Please design the lever by which a pushrod turns a foam control surface on a model aeroplane. The same part serves both ailerons and the elevator, so 60,000 a year.

Datum: the foam's face, at the middle of a slot 5.6 mm long (fore and aft) and 2 mm wide that goes through it. The foam is moulded EPP, 3.6 mm thick there, and its flat for the lever measures 8.1 × 14.6 mm. On the far side lies a loose keeper plate, 1.4 mm thick, with a slot of 5.3 × 2.5 mm. Lever and keeper must lock together by hand, without screws. The lever's base is also glued to the foam.

The pushrod's clevis has a 1.5 mm pin and 1.8 mm between its jaws. The pin sits 12 mm above the face and 9.5 mm ahead of the slot's middle, and the clevis swings about it as the surface moves 25° each way.

A stalled servo pushes or pulls with up to 10 N, fore and aft. Cold starts at −5 °C and wet grass are normal.

Foam is the weak partner here. At one end of the travel the pin stands 12 cos 25° + 9.5 sin 25° = 15 mm off the base, so the rod's 10 N tips the lever with 150 N mm. A base of 7.5 × 14 mm would spread that to about 150 / (7.5 × 14² / 6) = 0.6 MPa, which is too much: moulded EPP of 30 to 60 g/l crushes at about 0.15 to 0.35 MPa, and 0.6 MPa is roughly two to four times that. So the base measures 20 × 20 mm and is 2 mm thick, reaching 7 mm ahead of the slot's middle and 13 mm behind it. About the middle of that base the rod tips the lever with 10 × (12 cos 25° + 12.5 sin 25°) = 160 N mm, which gives 160 / (20 × 20² / 6) = 0.12 MPa, less than the lightest of these foams crushes at; the bare 1.5 mm blade on the same length would press thirteen times as hard. The keeper shares the load from the far side. The glue fills the 0.1 mm by which the mould's draft lifts the base's underside at its left and right edges. The foam's creep is to be tested.

The foam's flat of 8.1 × 14.6 mm doesn't take this base. The designer of the ailerons and the elevator is asked for a level flat of 20.6 × 20.6 mm, from 7.3 mm ahead of the slot's middle to 13.3 mm behind it.

The blade is 1.5 mm thick, so it runs between the clevis's jaws with 0.15 mm on each side. It leans forward to put a 1.6 mm hole at the pin, and its heel runs back to 11 mm behind the slot's middle, to stiffen the long end of the base.

Two prongs go down through the foam and snap behind the keeper. Their hooks span 6.1 mm and must pass a 5.3 mm slot, so each bends in by 0.4 mm; the 2.2 mm gap between them allows it. Nylon takes that bend without cracking. The hooks sit 0.05 mm beyond the keeper, so the foam is held with almost no play.

It is injection moulded, parted on the blade's middle plane.

CAD program (build123d, mm):

```python
"""Horn. It stands on z = 0; its split stem goes down through the foam and snaps over the keeper."""

from math import radians, tan
from build123d import *

HORN_HEIGHT, HORN_REACH, HORN_THICK, HORN_BASE, GRIP = 12, 9.5, 1.5, (20, 20, 2), 3.6
HORN_AHEAD = 7  # how far the base reaches ahead of the slot's middle; the rest of its length lies behind
HORN_KEEPER, PIN_D = (8, 12.5, 1.4), 1.5
CUT = Mode.SUBTRACT


def sketch(points, radius=0):
    """A flat face through the points; a third number is that corner's own radius."""
    with BuildSketch() as face:
        Polygon(*[p[:2] for p in points], align=None)
        for p in points:
            if r := (p[2] if len(p) > 2 else radius):
                fillet(face.vertices().sort_by_distance((p[0], p[1], 0))[0], r)
    return face.face()


def oblong(u0, u1, v0, v1):
    return [(u0, v0), (u1, v0), (u1, v1), (u0, v1)]


def disc(d, u=0, v=0):
    return Face(Wire.make_circle(d / 2)).moved(Location((u, v)))


def pad(face, start, end, plane=Plane.XY, draft=0, mode=Mode.ADD):
    """Extrudes a sketch between two offsets of a plane; draft narrows it toward the end."""
    if not draft:
        return extrude(plane.offset(start) * face, abs(end - start), dir=plane.z_dir * (end - start), mode=mode)
    rim = face.outer_wire()
    far = rim.offset_2d(-abs(end - start) * tan(radians(draft)), kind=Kind.INTERSECTION)
    return loft([plane.offset(start) * face, plane.offset(end) * Face(far)], ruled=True, mode=mode)


def pocket(face, start, end, plane=Plane.XY, draft=0):
    return pad(face, start, end, plane, draft, CUT)


width, length, thick = HORN_BASE
hook = -GRIP - HORN_KEEPER[2] - 0.05
with BuildPart() as horn:
    blade = sketch([(-11, thick - 0.1), (6.5, thick - 0.1), (HORN_REACH + 3.6, HORN_HEIGHT + 1.4, 1.9), (HORN_REACH - 1.6, HORN_HEIGHT + 2.8, 2.4)])
    pad(blade, -HORN_THICK / 2, HORN_THICK / 2, Plane.YZ)
    for way in (1, -1):
        pad(sketch(oblong(HORN_AHEAD - length, HORN_AHEAD, 0, thick)), 0, way * width / 2, Plane.YZ, 0.6)
        prong = [(1.1, 0.5), (2.5, 0.5), (2.5, hook), (3.05, hook), (2.2, hook - 1.5), (1.1, hook - 1.5)]
        pad(sketch([(way * u, v) for u, v in prong]), -HORN_THICK / 2, HORN_THICK / 2, Plane.YZ)
    pocket(disc(PIN_D + 0.1, HORN_REACH, HORN_HEIGHT), -1, 1, Plane.YZ)

result = horn.part
```
